In a plant feeder, an idler passes the drive from a steel pinion to one of a row of acetal gears. Design the idler.

- Its axis is the datum. The pinion's axis is 138.75 mm in front, the driven gear's axis 185 mm behind.
- Both neighbours have module 2.5, 20° teeth, 10 mm wide. The pinion has 37 teeth and the driven gear 74.
- It turns on a stationary 12 mm stud through a bronze bush, 16 mm outside, that is pressed into the gear.
- A torque limiter lets go at 6 N m on the pinion.
- Speed is at most 7.5 turns a minute.
- Peat dust and water drips; no grease, because seedlings pass close by. Temperature 0 to 40 °C.
- 60 a year.

The centre distances leave no choice of tooth number: 2 x 138.75 / 2.5 - 37 = 74, and the same number fits the 185 mm on the other side.

With no grease allowed, I choose acetal, which runs dry against steel and, as slowly and lightly loaded as here, against acetal too, and doesn't rust. The limiter caps the load at 6 x 74 / 37 = 12 N m, or 12 / 0.0925 = 130 N at the teeth. On a 10 mm face that is about 130 / (10 x 2.5 x 0.43) = 12 MPa at the root of a full tooth. Cut 0.5 mm thin for backlash, the tooth keeps 5.2 of 5.7 mm there, which makes it 12 x (5.7 / 5.2)² = 14 MPa, still low for acetal.

At 7.5 turns a minute, laser-cut teeth are accurate enough, so 60 a year need neither a hob nor a mould. Each tooth is cut 0.5 mm thin. That backlash allows for heat, cutting error and some dust. The disc stays solid, and only the 16 mm bore is reamed, to hold the pressed bush true.

The part in CadQuery (millimetres):

```python
"""Idler gear."""

import math
import cadquery as cq

MODULE = 2.5
FEED_TEETH = 74
GEAR_T = 10
BUSH_D = 16


def polar(r, degrees):
    return r * math.cos(math.radians(degrees)), r * math.sin(math.radians(degrees))


def gear(teeth, backlash=0.5):
    """Involute spur teeth of MODULE and 20 degrees, with a tooth on +x."""
    pitch = MODULE * teeth / 2
    base, root, tip = pitch * math.cos(math.radians(20)), pitch - 1.25 * MODULE, pitch + MODULE
    involute = lambda r: math.tan(math.acos(base / r)) - math.acos(base / r)
    half = lambda r: math.degrees((math.pi * MODULE / 2 - backlash) / (2 * pitch) + involute(pitch) - involute(max(r, base)))
    outline = cq.Workplane("XY").moveTo(*polar(root, -half(root)))
    for k in range(teeth):
        a = 360 * k / teeth
        outline = (
            outline.threePointArc(polar(pitch, a - half(pitch)), polar(tip, a - half(tip)))
            .lineTo(*polar(tip, a + half(tip)))
            .threePointArc(polar(pitch, a + half(pitch)), polar(root, a + half(root)))
        )
        if k < teeth - 1:
            outline = outline.lineTo(*polar(root, a + 360 / teeth - half(root)))
    return outline.close()


result = (
    gear(FEED_TEETH)
    .extrude(GEAR_T)
    .faces(">Z")
    .workplane(origin=(0, 0, 0))
    .hole(BUSH_D)
)
```
